Two arms of a quadcopter fold back along its body. This piece joins such an arm's tube to hinge and latch. Datum: tube axis; s outward, y left, z up.

- Carbon tube 30/26 mm, starting at s = 23, with 3.1 mm key holes above and below at s = 52. Leads run through it.
- The body's mouth meets the piece at s = 20.
- Hinge: 5 mm pin at s = 20, y = 24, in a fork 20.6 mm high with its back wall at s = 14. The arm stops at 130°.
- Round the pin: springs and shim, 10 mm across, 4.62 high, under a head at z = 9.22; below, a 10 x 1 mm friction washer on the fork.
- Latch: 5.47 mm pin at s = 41, y = -24; cheeks 14.2 mm apart; web at y = -30.5. Shut, it rests on the piece at y = -26, from s = 20 to 24. It stops at 10° open. Its 8 mm spring, 15 long, ends at s = 55, y = -32.
- Upward bending: 56 N m.
- 100 a year.

Hinge, latch and clamp must keep their places under 56 N m, so the sleeve is milled in one piece from 7075-T6 bar and anodised.

The barrel is 35 mm across and grips 45 mm of tube in a 30.05 mm bore. A 3 mm lip stops the tube's end. At the key holes the barrel alone sees about 32 MPa. The clamping slit lies at mid-height, where upward bending stresses it least, and one M4 screw closes it. Two M3 key screws stop the tube from twisting.

The knuckle is 20 mm high, 0.3 mm clear of the fork on each side. Its upper pocket takes shim and springs; its lower one lets the friction washer stand 0.3 mm proud. A flat on the knuckle meets the fork's back wall at 130°.

On the other side a 14 mm high rib carries the latch's pin and the spring's seat. Its sloping face stops the latch's web at 10°. The lead bore is flared at the mouth, where the leads bend.

CAD program (build123d, mm):

```python
"""Side arm sleeve."""

import math
from build123d import *

M4_CLEAR = 4.3
LEAD_IN = 0.5
TUBE_BORE = 26
TUBE_START = 23
CLAMP_BORE = 30.05
BARREL_D = 35
FOLD_S, FOLD_Y = 20, 24
SIDE_FOLD = 130
KNUCKLE_R = 6
KNUCKLE_H = 20
HINGE_PLAY = 0.1
FORK_PLAY = 0.3
FORK_H = KNUCKLE_H + 2 * FORK_PLAY
KNUCKLE_FLAT, KNUCKLE_STOP, BELL_MOUTH = 18.2, 7, 1.5  # the mouths are flared where the leads bend over them
FRICTION_WASHER = (10, 5.2, 1)
HINGE_SEAT_D, HINGE_SEAT_Z, FRICTION_SEAT_Z = 10.2, 4.6, FRICTION_WASHER[2] - FORK_H / 2
HINGE_PIN_D = 5
PIN_EDGE = 0.3
RIB_H = 14
KEEPER_Y = -26
BLEND = 3.5
SLEEVE_END = 68
SLIT_W, SLIT_START = 2, 42
PINCH_S, PINCH_Y, PINCH_R, PINCH_H = 59, 21.5, 4.5, 15
KEY_S = 52
KEY_FLAT = 17
SPOT_D = 8
LATCH_S, LATCH_Y, LATCH_LUG_R, LATCH_RANGE = 41, -24, 5, 10
LATCH_BACK = -34
LATCH_WEB = 3.5
LATCH_PIN_D = 5.5
LATCH_SPRING_S = 55
LATCH_SPRING = dict(wire=1.1, outer=8, active_coils=7, free_length=21.5, fitted_length=15)  # 36 N
LATCH_SEAT_Y, LATCH_SEAT_D = -17, 8.5
UP = (Align.CENTER, Align.CENTER, Align.MIN)
CUT = Mode.SUBTRACT
SIDES = (-1, 1)
X, Y, Z = Vector(1, 0, 0), Vector(0, 1, 0), Vector(0, 0, 1)


def boss(starts, way, d, length, mode=Mode.ADD):
    """Round bosses that run from each start along way."""
    with Locations(*[Plane(start, z_dir=way) for start in starts]):
        Cylinder(d / 2, length, align=UP, mode=mode)


def bore(starts, way, d, depth, lead_in=0):
    """Holes that run from each start along way, with a chamfer at the mouth."""
    boss(starts, way, d, depth, CUT)
    if lead_in:
        with Locations(*[Plane(start, z_dir=way) for start in starts]):
            Cone(d / 2 + lead_in, d / 2, lead_in, align=UP, mode=CUT)


def swung(point, about, angle):
    """A point in plan, turned counter-clockwise about another."""
    return tuple(Vector(*about) + (Vector(*point) - Vector(*about)).rotate(Axis.Z, angle))[:2]


def ribbed_barrel(start, ribs, d=BARREL_D):
    """Section of the barrel with lengthwise ribs (reach to the side, height), blended where they meet it."""
    with BuildSketch(Plane.YZ.offset(start)) as sketch:
        Circle(d / 2)
        for reach, height in ribs:
            with Locations((reach / 2, 0)):
                Rectangle(abs(reach), height)
        fillet([v for v in sketch.vertices() if abs(math.hypot(v.X, v.Y) - d / 2) < 0.01 and abs(v.Y) > 1], BLEND)
    return sketch.sketch


fold = SIDE_FOLD

r, lug_y, hinge_at = BARREL_D / 2, LATCH_Y - LATCH_LUG_R, (FOLD_S, FOLD_Y)
stop = [swung((FOLD_S - KNUCKLE_R, FOLD_Y + y), hinge_at, -fold) for y in (KNUCKLE_STOP, 0)]
rib = [swung((LATCH_SPRING_S + s, LATCH_BACK + LATCH_WEB), (LATCH_S, LATCH_Y), LATCH_RANGE) for s in (-6, 7)]
heel = (FOLD_S - 1, KNUCKLE_FLAT)
with BuildPart() as sleeve:
    extrude(ribbed_barrel(FOLD_S - KNUCKLE_R, [(FOLD_Y + KNUCKLE_R + 1, KNUCKLE_H), (lug_y - 1, RIB_H)]), SLEEVE_END - FOLD_S + KNUCKLE_R)
    with BuildSketch() as plan:
        with BuildLine():
            Polyline(heel, (FOLD_S, KNUCKLE_FLAT), (FOLD_S, KEEPER_Y), (LATCH_S - 12, KEEPER_Y), (LATCH_S - 4, lug_y), (rib[0][0], lug_y),
                     rib[1], (SLEEVE_END - 4, -r - 0.5), (SLEEVE_END, -r - 0.5), (SLEEVE_END, PINCH_Y - 2), (PINCH_S + 3, PINCH_Y + PINCH_R),
                     (PINCH_S - 3, PINCH_Y + PINCH_R), (PINCH_S - 11, r + 0.5), (SLIT_START - 6, r + 0.5), *stop)
            ThreePointArc(stop[1], (FOLD_S - KNUCKLE_R + HINGE_PLAY, FOLD_Y), heel)
        make_face()
        fillet([v for v in plan.vertices() if (stop[0][0] + 1 if v.Y > 0 else FOLD_S + 1) < v.X < SLEEVE_END - 1], BLEND)
    extrude(amount=r, both=True, mode=Mode.INTERSECT)
    bore([(SLEEVE_END, 0, 0)], -X, CLAMP_BORE, SLEEVE_END - TUBE_START, LEAD_IN)
    bore([(FOLD_S, 0, 0)], X, TUBE_BORE, TUBE_START - FOLD_S, BELL_MOUTH)
    with BuildSketch(Plane.XZ):
        with Locations((SLEEVE_END, 0)):
            SlotOverall(2 * (SLEEVE_END - SLIT_START), SLIT_W)
    extrude(amount=-FOLD_Y - KNUCKLE_R, mode=CUT)
    bore([(PINCH_S, PINCH_Y, 0)], Z, M4_CLEAR, r)
    bore([(PINCH_S, PINCH_Y, PINCH_H / 2)], Z, SPOT_D, r)
    bore([(PINCH_S, PINCH_Y, 0)], -Z, 4, r)
    bore([(KEY_S, 0, r)], -Z, 3, BARREL_D)
    for way in SIDES:
        bore([(KEY_S, 0, way * KEY_FLAT)], way * Z, SPOT_D, 1)
    bore([(*hinge_at, HINGE_SEAT_Z)], Z, HINGE_SEAT_D, KNUCKLE_H)
    bore([(*hinge_at, FRICTION_SEAT_Z)], -Z, HINGE_SEAT_D, KNUCKLE_H)
    bore([(*hinge_at, HINGE_SEAT_Z)], -Z, HINGE_PIN_D, KNUCKLE_H, PIN_EDGE)
    bore([(LATCH_S, LATCH_Y, RIB_H / 2)], -Z, LATCH_PIN_D, RIB_H, PIN_EDGE)
    bore([(LATCH_SPRING_S, LATCH_SEAT_Y, 0)], -Y, LATCH_SEAT_D, LATCH_SPRING["fitted_length"])

result = sleeve.part
```
